This shelf separates an instrument's electrics from the removable heating unit above. Datum (mm): x from centreline, positive to the right seen from the front, y forward from the instrument's rear face, z up from the shelf's underside.

- Chassis walls: inner faces x = ±141.8, rear ends y = 26; 4 mm screws at z = 17, y = 58, 108, 273, 343.
- Four posts on top: M5 from below, (±128,78), (±128,303). They carry the unit's 75 N plus 60 N from a hand.
- Two 92 mm fans underneath, blowing up: (±48,223), M4 on an 82.5 square.
- Connector on top: (0,313), leads through 80×16, M3 at x = ±52.
- Air duct on top: M4, (±120,118), (±120,258).
- Bulkhead on top: M4, (±100,360).
- Earth stud: (95,93).
- Rear panel: inner face y = 3; two M4 threads at x = ±139, z = 30, on the plane y = 12.

With the unit off, a 12 mm test finger must not pass. Hot air above must not sink back. Quantity: 3,000 yearly.

A flat shelf with many threads and openings suits 1.2 mm galvanised steel, turret-punched and bent. The sides turn up 27 mm to meet the chassis walls, and two ears 16 mm wide rise at the back for the rear panel's screws.

Each fan blows through 17 slots of 10 × 26 mm. They are narrower than the 12 mm finger, and the bars between them are 2.5 mm, which keeps 4,420 mm² open over each fan.

Threads are drawn collars, and their direction matters: those for the fans rise and those for duct and bulkhead hang down, so each part lies on a flat face. A hand straight over one post brings it 75 / 4 + 60 = 79 N.

Between the ears the shelf runs on to within 1 mm of the rear panel, so little hot air can sink past its edge.

CAD program (build123d, mm):

```python
"""Deck. y runs rearward here, and is 548 less the brief's y; x is the same.
The part's underside is z = 0, but heights among the constants are the instrument's, 136 more."""

from build123d import *

REAR = 548
WALL = 3
WELL_SCREWS = [(-139, 166), (139, 166)]
WELL_DEPTH = 12
SHEET, LEAD = 1.2, 2  # sheet and bend radius; flat between a plate and its bends
CHASSIS_X = 143
CHASSIS_TOP = 163
DECK_Z = 136
DECK_SCREWS = [(205, 153), (490, 153)]
FRAME_SCREWS = [(275, 153), (440, 153)]
DECK_FRONT = 180
DECK_EARTH = (95, 455)
BULKHEAD_SCREWS = [(-100, 188), (100, 188)]
FANS = [(-48, 325), (48, 325)]
FAN_PITCH = 82.5
FAN_SCREWS = [(x + i * FAN_PITCH / 2, y + j * FAN_PITCH / 2) for x, y in FANS for i in (-1, 1) for j in (-1, 1)]
GRILLE = [(x + 12.5 * i, y + 28.5 * j) for x, y in FANS for i in range(-3, 4) for j in (-1, 0, 1) if abs(i * j) < 3]
POST_X = 128
POSTS = [(x, y) for x in (-POST_X, POST_X) for y in (245, 470)]
DOCK_Y = 235
DOCK_EARS = 104
DUCT_SCREWS = [(x, y) for x in (-120, 120) for y in (290, 430)]
AFT = (0, 1, 0)
FORE = (0, -1, 0)
SIDES = (-1, 1)


def clearance(d):
    return {3: 3.4, 4: 4.5, 5: 5.5}[d]


def collar_height(d):
    return 1.1 if d == 3 else 1.3


def pad(size, r, z0, z1, taper=0, spots=((0, 0),), mode=Mode.ADD, on=Plane.XY):
    """Rectangles with round corners, drawn at z0, that run to z1 and narrow by the taper."""
    with BuildSketch(on.offset(z0)) as s:
        with Locations(*spots):
            RectangleRounded(*size, r) if r else Rectangle(*size)
    extrude(s.sketch, abs(z1 - z0), dir=on.z_dir * (z1 - z0), taper=taper, mode=mode)


def rod(d, z0, z1, taper=0, spots=((0, 0),), mode=Mode.ADD, on=Plane.XY):
    """The same with circles."""
    with BuildSketch(on.offset(z0)) as s:
        with Locations(*spots):
            Circle(d / 2)
    extrude(s.sketch, abs(z1 - z0), dir=on.z_dir * (z1 - z0), taper=taper, mode=mode)


def window(size, r, z0, z1, taper=0, spots=((0, 0),), on=Plane.XY):
    pad(size, r, z0, z1, taper, spots, Mode.SUBTRACT, on)


def holes(d, z0, z1, spots=((0, 0),), on=Plane.XY, taper=0):
    rod(d, z0, z1, taper, spots, Mode.SUBTRACT, on)


def collars(d, z0, z1, spots, on=Plane.XY):
    """Tapped collars, drawn through sheet that lies between z0 and z1."""
    end = z1 + collar_height(d) * (1 if z1 > z0 else -1)
    rod(d + abs(z1 - z0), z0, end, 0, spots, on=on)
    holes(d, z0, end, spots, on)


def flange(y0, y1, out, high, t, turn=0):
    """A wall of sheet, bent up at x = out from y0 to y1, and turned about z."""
    root = out - 2 * t - LEAD
    with BuildSketch(Plane.XZ.offset(-y0)) as s:
        Polygon((root, 0), (out, 0), (out, high), (out - t, high), (out - t, t), (root, t), align=None)
        fillet(s.vertices().sort_by_distance((out, 0))[0], 2 * t)
        fillet(s.vertices().sort_by_distance((out - t, t))[0], t)
    add(Rot(0, 0, turn) * extrude(s.sketch, y1 - y0, dir=AFT, mode=Mode.PRIVATE))


def flat_to(out, t=SHEET):
    """Where a plate ends, whose flange stands at out."""
    return out - 2 * t - LEAD


DOCK_SCREWS = [(s * DOCK_EARS / 2, DOCK_Y) for s in SIDES]
EAR_WALL = Plane((0, REAR - WELL_DEPTH, -DECK_Z), x_dir=(1, 0, 0), z_dir=FORE)

out, front, back, ear = CHASSIS_X - SHEET, DECK_FRONT, flat_to(REAR - WELL_DEPTH), WELL_SCREWS[1][0]
with BuildPart() as p:
    pad((2 * flat_to(out), back - front), 0, 0, SHEET, spots=[(0, (back + front) / 2)])
    pad((2 * ear + 16, 8), 0, 0, SHEET, spots=[(0, back - 4)])
    pad((2 * ear - 26, 16), 0, 0, SHEET, spots=[(0, REAR - WALL - 9)])  # keeps hot air from sinking past the rear edge
    flange(front, 505, out, CHASSIS_TOP - DECK_Z, SHEET)
    flange(-505, -front, out, CHASSIS_TOP - DECK_Z, SHEET, 180)
    for s in SIDES:
        flange(s * ear - 8, s * ear + 8, REAR - WELL_DEPTH, 38, SHEET, 90)
    holes(clearance(4), -out, out, [(y, z - DECK_Z) for y, z in DECK_SCREWS + FRAME_SCREWS], Plane.YZ)
    window((10, 26), 0, 0, SHEET, spots=GRILLE)
    holes(clearance(5), 0, SHEET, POSTS)
    holes(4, 0, SHEET, [DECK_EARTH])
    window((80, 16), 0, 0, SHEET, spots=[(0, DOCK_Y)])
    collars(4, 0, SHEET, FAN_SCREWS)
    collars(4, SHEET, 0, DUCT_SCREWS + BULKHEAD_SCREWS)
    collars(3, SHEET, 0, DOCK_SCREWS)
    collars(4, 0, SHEET, WELL_SCREWS, EAR_WALL)

result = p.part
```
